Job: keep dripping glue and chips off an adjusting screw, at 120 pieces a year.

The screw is a horizontal Tr24x5. Its nut sits in a steel hanger, 100 wide and 20 thick, that hangs from a sliding beam and travels along the screw. Take the screw's axis and the hanger's rear face as datum. The hanger reaches 195 above the axis. The nut's flange, 63 in diameter, stands on that rear face.

In the hanger's foremost position 226 mm of thread lie behind it, and all of that must be covered. The cover may travel with the hanger; nothing else nearby can carry it. Hanger and beam are welded steel and are painted together. The only load is dirt.

A cover that rides on the hanger stays in the right place at every setting, so it is welded to the hanger's rear face and painted with it. That asks for weldable steel: S235, 3 mm thick, laser-cut and folded once.

The section is a shallow inverted V, 80 wide and 20 high on its underside, which slopes about 27 degrees to either side so that glue runs off clear of the 24 mm thread. Its lower edges lie 37 above the axis, and so pass the nut's flange, 31.5 in radius.

At 250 long it reaches 24 mm past the thread's end. It weighs about half a kilogram, so the weld at one end carries it easily and no second support is needed.

The model, in CadQuery:

```python
"""Screw roof. It travels with the hanger, and sheds glue and chips over all the thread that lies behind the hanger in its foremost position.

y = 0 on the hanger's rear face, z = 0 at the roof's lower edges, 37 above the screw's axis.
"""

import math

import cadquery as cq

ROOF_W = 80
ROOF_L = 250
ROOF_RISE = 20
ROOF_T = 3
BEND_R = 3

slope = math.atan2(ROOF_RISE, ROOF_W / 2)
edge_x = ROOF_W / 2 + ROOF_T * math.sin(slope)
edge_z = ROOF_T * math.cos(slope)

# Brake-folded sheet. The first three points are its lower face, and the metal lies above them.
result = (
    cq.Workplane("XZ")
    .polyline([
        (-ROOF_W / 2, 0),
        (0, ROOF_RISE),
        (ROOF_W / 2, 0),
        (edge_x, edge_z),
        (0, ROOF_RISE + ROOF_T / math.cos(slope)),
        (-edge_x, edge_z),
    ])
    .close()
    .extrude(-ROOF_L)
    .edges(cq.selectors.NearestToPointSelector((0, ROOF_L / 2, ROOF_RISE)))
    .fillet(BEND_R)
    .edges(">Z")
    .fillet(BEND_R + ROOF_T)
)
```
